This part joins an artificial hand to its forearm and lets it turn by hand through 170°. Measure along the turning axis from the face that presses the friction ring.

- Forearm: end face at -3.6 mm, about 45 mm across. A fixed 24 mm pin reaches to +23 mm, with a groove of 20 mm diameter from 15.8 to 19.6 mm.
- Friction ring: O-ring 38 × 4 mm, between the two faces.
- Retaining fork: 34 mm wide and 3.6 mm thick. It goes in from the palm side, astride the groove, and snaps in.
- Stop key: 8 mm along the axis and 6 mm wide, from +4 mm, also from the palm side. It reaches to 9 mm from the axis, into an arc cut in the pin from 3.7 to 12.6 mm, whose ends stop the turn.
- Palm: seats at +29 mm, about 55 × 41 mm, with an oval pocket of 42.2 × 28.2 mm, 8 mm deep.

A cord from the pin's 8 mm bore works the fingers, and its returning end is tied here with up to 200 N. The hand carries 10 N at 110 mm. Make 50 a year.

Everything here lies round one bore, so the part is a PETG print, built upright on its palm end. The ring's face and collar then come out clean on top. Only the spigot's 2.4 mm rim meets the bed: the palm's seat and the floor lie 4 mm higher and need support, and so does the roof of the fork's slot.

The bore is 24.4 mm and gives the pin 0.2 mm a side. A 38 mm collar, 3.3 mm long, centres the O-ring and stops 0.3 mm short of the forearm. The payload's 10 N × 110 mm is 1.1 N m, which the long pin takes.

The bore ends at 24.6 mm and leaves a 4.4 mm floor with an 8 mm passage for the cord. Beside it the cord's end loops round a bar formed in the floor, rounded to 2 mm radius so that no edge cuts it.

Slots from the palm side take the fork and the stop key. Each has recesses for its barbs and a notch for a screwdriver, so the hand can come off again. An oval spigot of 42 × 28 mm, 4 mm long, lines up the glued palm.

The part in CadQuery (millimetres):

```python
"""Wrist piece."""

import math
import cadquery as cq

SLIDE = 0.3  # play a side where printed pieces slide
GLUE = 0.1  # gap a side where they are glued
SEAT = 0.1  # play at an end stop
LEAD_IN = 0.6
RING_GAP = 3.6
FRICTION_BORE = 38
WRIST_PIN_D = 24
WRIST_BORE = 8
CLIP_X = 16
CLIP_T = 3.6
CLIP_W = 34
CLIP_HORN = 11
CLIP_BARB = 0.7
CLIP_BARB_Z = -8
CLIP_BARB_L = 3
PRY_Z = -17.5
PRY_W = 6
STOPPER_X = 4
STOPPER_L = 8
STOPPER_W = 6
CATCH_BARB = 0.8
CATCH_Z = -20.3
PALM_X = 29
SEAM_GAP = 0.7
WRIST_ROWS = [(0, -22.6, 22.6, -22.6, 22.6, 2), (8, -24.8, 24.8, -22.6, 22, 2), (15, -27, 26, -22.4, 21.4, 2), (22, -27, 26, -21.4, 20.6, 2), (PALM_X - SEAM_GAP, -27.5, 27, -20.6, 20.4, 2)]
WRIST_SPIGOT, SPIGOT_WALL = (21, 14, 4), 2.4  # half width, half height, length
WRIST_FLOOR, DEAD_END_Y, DEAD_END_Z, DEAD_END_R = 24.6, 8.5, 1.5, 3.2  # the main line's end is tied round a rounded bar in this floor
CORD_HOLE = 2.4
TRUNNION_PLAY = 0.15
IN = (0, 1, 0)


def sin(angle):
    return math.sin(math.radians(angle))


def cos(angle):
    return math.cos(math.radians(angle))


def polar(radius, angle):
    return radius * cos(angle), radius * sin(angle)


def block(x, y, z):
    """A box between the given limits along each axis."""
    return cq.Workplane().box(x[1] - x[0], y[1] - y[0], z[1] - z[0], centered=False).translate((x[0], y[0], z[0]))


def faired(rows, count):
    """Rows of sizes at even steps, on curves that pass through the given rows and never overshoot them."""
    steps = [math.hypot(b[0] - a[0], max(abs(v - u) for u, v in zip(a[1:], b[1:]))) for a, b in zip(rows, rows[1:])]
    rates = [[(v - u) / h for u, v in zip(a, b)] for a, b, h in zip(rows, rows[1:], steps)]
    slopes = [rates[0], *([2 * p * q / (p + q) if p * q > 0 else 0 for p, q in zip(a, b)] for a, b in zip(rates, rates[1:])), rates[-1]]
    starts, out = [0], []
    for step in steps:
        starts.append(starts[-1] + step)
    for i in range(count):
        run = i * starts[-1] / (count - 1)
        k = max(n for n in range(len(steps)) if starts[n] <= run)
        t, h = (run - starts[k]) / steps[k], steps[k]
        out.append([(1 + 2 * t) * (1 - t) ** 2 * a + t * (1 - t) ** 2 * h * p + t * t * (3 - 2 * t) * b + t * t * (t - 1) * h * q for a, b, p, q in zip(rows[k], rows[k + 1], slopes[k], slopes[k + 1])])
    return out


def skin(rings, count=14):
    """A smooth solid along X through closed rings of points, each at its height above the YZ plane."""
    sections = []
    for height, *sizes in faired([[h, *(v for point in ring for v in point)] for h, ring in rings], count):
        points = [cq.Vector(height, u, v) for u, v in zip(sizes[::2], sizes[1::2])]
        edge = cq.Edge.makeSpline(points, periodic=True, parameters=list(range(len(points) + 1)))
        sections.append(cq.Wire.assembleEdges([edge]))
    return cq.Solid.makeLoft(sections)


def sculpted(rows, count=14):
    """A skin through ovals: height, limits across, limits up, and fullness (2 is an ellipse)."""
    rings = []
    for height, u0, u1, v0, v1, full in rows:
        turns = [(k + 0.5) * 22.5 for k in range(16)]
        unit = [polar((abs(cos(a)) ** full + abs(sin(a)) ** full) ** (-1 / full), a) for a in turns]
        rings.append((height, [((u0 + u1) / 2 + x * (u1 - u0) / 2, (v0 + v1) / 2 + y * (v1 - v0) / 2) for x, y in unit]))
    return skin(rings, count)


def make_wrist_piece():
    width, height, length = WRIST_SPIGOT
    wrist = cq.Workplane(obj=sculpted(WRIST_ROWS, count=8))
    # the palm seats on this land, which leaves a fine groove
    land = cq.Workplane("YZ", origin=(PALM_X - SEAM_GAP, 0, 0)).ellipse(WRIST_ROWS[-1][2] - 1.5, WRIST_ROWS[-1][4] - 1.5).extrude(SEAM_GAP)
    spigot = (
        cq.Workplane("YZ", origin=(PALM_X, 0, 0))
        .ellipse(width, height)
        .ellipse(width - SPIGOT_WALL, height - SPIGOT_WALL)
        .extrude(length)
    )
    collar = SLIDE - RING_GAP
    centring = cq.Workplane("YZ", origin=(collar, 0, 0)).circle(FRICTION_BORE / 2).extrude(-collar)  # centres the O-ring
    wrist = wrist.union(land).union(spigot).union(centring)

    # the pin's bore, and the line's passage
    r, bore = WRIST_PIN_D / 2 + 0.2, WRIST_BORE / 2
    passage = (
        cq.Workplane("XY")
        .polyline([(collar, 0), (PALM_X, 0), (PALM_X, bore + 1), (PALM_X - 1, bore), (WRIST_FLOOR, bore), (WRIST_FLOOR, r), (collar + LEAD_IN, r), (collar, r + LEAD_IN)])
        .close()
        .revolve(360, (0, 0, 0), (1, 0, 0))
    )
    dead_end = cq.Solid.makeTorus(DEAD_END_R, CORD_HOLE / 2, cq.Vector((WRIST_FLOOR + PALM_X) / 2, DEAD_END_Y, DEAD_END_Z), cq.Vector(*IN))
    wrist = wrist.cut(passage).cut(cq.Workplane(obj=dead_end))

    # the retaining fork's slot, its barbs' recesses, and notches for pliers and screwdriver
    slot, half = (CLIP_X - 0.05, CLIP_X + CLIP_T + 0.25), CLIP_W / 2 + TRUNNION_PLAY
    wrist = (
        wrist.cut(block(slot, (-half, half), (-30, CLIP_HORN + SLIDE)))
        .cut(block(slot, (-half - CLIP_BARB, half + CLIP_BARB), (CLIP_BARB_Z - SEAT, CLIP_BARB_Z + CLIP_BARB_L)))
        .cut(block(slot, (-half - 2, half + 2), (-30, CLIP_BARB_Z - 4)))
        .cut(block((CLIP_X, slot[1] + 3), (-PRY_W / 2, PRY_W / 2), (-30, PRY_Z)))
    )

    half = STOPPER_W / 2 + GLUE
    wrist = wrist.cut(block((STOPPER_X - GLUE, STOPPER_X + STOPPER_L + GLUE), (-half, half), (-30, 0)))
    wall = STOPPER_X + STOPPER_L  # the barb's recess, and a notch through which a small screwdriver frees it
    return (
        wrist.cut(block((wall, wall + CATCH_BARB + SLIDE), (-half, half), (CATCH_Z - SEAT, CATCH_Z + 3)))
        .cut(block((wall, wall + 1.6), (-1, 1), (-30, CATCH_Z + 3)))
    )


result = make_wrist_piece()
```
